- Carries the five copper bars of a small motor's commutator, insulated from each other and from the shaft, at 5,850 rpm.
- Datum: a shoulder on the rotor shaft. Behind it the shaft is ground to 2.97 mm. A fixed bush starts at 11.1 mm.
- Bars: 0.6 mm thick, outer faces on an 8.2 mm circle, from 2 to 8.6 mm. The brush track is later skimmed to 8.0 mm. At the rear each bar ends in a 1.2 mm wide claw, bent inward.
- At the front each has a 1.2 mm wide tang, later folded back into a hook between 0 and 1.8 mm, 10 mm across. An electrode presses the hook inward and fuses it to the wire.
- Brushes run between 5 and 8 mm. From 4 mm rearward their fixed holder leaves an opening of 9.4 mm. A fence on the holder reaches further forward, to 2.1 mm, and stands 6 mm from the axis.
- 24 V, sparks, carbon dust.
- Yearly need: 200,000.

Fusing the hooks sets the material. A thermoplastic would soften under the hot electrode and let the bars move. Phenolic doesn't melt, and it insulates. It is moulded round the bars, so they need no fixing of their own.

Two things hold each bar down. At the rear its claw is buried in the hub. At the front a band, 10.8 mm across and 1.4 mm wide, covers the bar with 1.3 mm of phenolic. The band lies between 2.0 and 3.4 mm: behind the hooks, and 0.6 mm short of the holder's 9.4 mm opening. The holder's fence passes outside the band with at least 0.6 mm to spare. In front of it the hub runs on as a nose, which backs the hooks when the electrode presses.

Between the bars the body is at most 7.7 mm across, 0.15 mm below the finished track, so the brushes touch only copper. It tapers by 1° both ways from the band, where the mould parts.

The hub is 10.4 mm long, 0.7 mm short of the bush. Its 3 mm bore is bonded to the shaft, as a press fit could split phenolic.

The part in CadQuery (millimetres):

```python
"""Commutator hub. A band and the claws hold the bars down; the nose backs the hooks while they are fused."""

from math import cos, degrees, pi, radians, sin, tan
import cadquery as cq

DRAFT = 1
SLOTS = 5
COMM_D, COMM_L, COMM_BORE, BAND_D, BAND_Z, BAND_W = 8, 10.4, 3, 10.8, 2.7, 1.4
BAR_T, BAR_ARC, BAR_FROM, BAR_TO, CLAW, BAR_TRIM, SKIM = 0.6, 63, 2, 8.6, 0.7, 0.1, 0.1
TANG_W, HOOK_L, HOOK_GAP = 1.2, 1.8, 0.3


def bar_section(rim=0):
    """Tang, track and claw, as (radius, z)."""
    r, claw, bend = COMM_D / 2 + SKIM - BAR_T / 2, CLAW + rim, (BAR_T + HOOK_GAP) / 2
    fold = bend + BAR_T / 2
    start = 2 * fold - pi * bend - HOOK_L - rim
    # The claw leans in at 45 degrees, from a bend about (bend_r, bend_z)
    radius = 1.5 * BAR_T
    bend_r, bend_z = r - radius, BAR_TO + BAR_T - radius * tan(radians(22.5))
    tip_r, tip_z = r - claw, BAR_TO + BAR_T + claw
    c, s = cos(radians(45)), sin(radians(45))
    half = BAR_T / 2
    outer, inner = radius + half, radius - half
    return (
        cq.Workplane("XZ")
        .moveTo(r + half, start)
        .lineTo(r + half, bend_z)
        .threePointArc(
            (bend_r + outer * cos(radians(22.5)), bend_z + outer * sin(radians(22.5))),
            (bend_r + outer * c, bend_z + outer * s),
        )
        .lineTo(tip_r + half * c, tip_z + half * s)
        .lineTo(tip_r - half * c, tip_z - half * s)
        .lineTo(bend_r + inner * c, bend_z + inner * s)
        .threePointArc(
            (bend_r + inner * cos(radians(22.5)), bend_z + inner * sin(radians(22.5))),
            (r - half, bend_z),
        )
        .lineTo(r - half, start)
        .close()
    )


def make_commutator_bar(rim=0):
    """rim: how far the trimmed edges stand beyond their nominal place."""
    arc = BAR_ARC + degrees(4 * rim / COMM_D)
    middle = (COMM_D / 2, 0, (BAR_FROM + BAR_TO) / 2)
    outline = (
        cq.Workplane("XY", origin=middle)
        .box(COMM_D, COMM_D, BAR_TO - BAR_FROM)
        .union(cq.Workplane("XY", origin=middle).box(COMM_D, TANG_W, 3 * COMM_L))
    )
    return (
        bar_section(rim)
        .revolve(arc, (0, 0, 0), (0, 1, 0))
        .rotate((0, 0, 0), (0, 0, 1), -arc / 2)
        .intersect(outline)
    )


def drafted(radius, z):
    """Radius at height z of a face that narrows both ways from the middle of the band."""
    return radius - abs(z - BAND_Z) * tan(radians(DRAFT))


core_r = COMM_D / 2 - 0.15
band_low, band_high = BAND_Z - BAND_W / 2, BAND_Z + BAND_W / 2

hub = (
    cq.Workplane("XZ")
    .polyline(
        [
            (COMM_BORE / 2, 0),
            (drafted(core_r, 0), 0),
            (drafted(core_r, band_low), band_low),
            (drafted(BAND_D / 2, band_low), band_low),
            (BAND_D / 2, BAND_Z),
            (drafted(BAND_D / 2, band_high), band_high),
            (drafted(core_r, band_high), band_high),
            (drafted(core_r, COMM_L), COMM_L),
            (COMM_BORE / 2, COMM_L),
        ]
    )
    .close()
    .revolve(360, (0, 0, 0), (0, 1, 0))
)

bar = make_commutator_bar(BAR_TRIM)
for i in range(SLOTS):
    hub = hub.cut(bar.rotate((0, 0, 0), (0, 0, 1), i * 360 / SLOTS))

result = hub
```
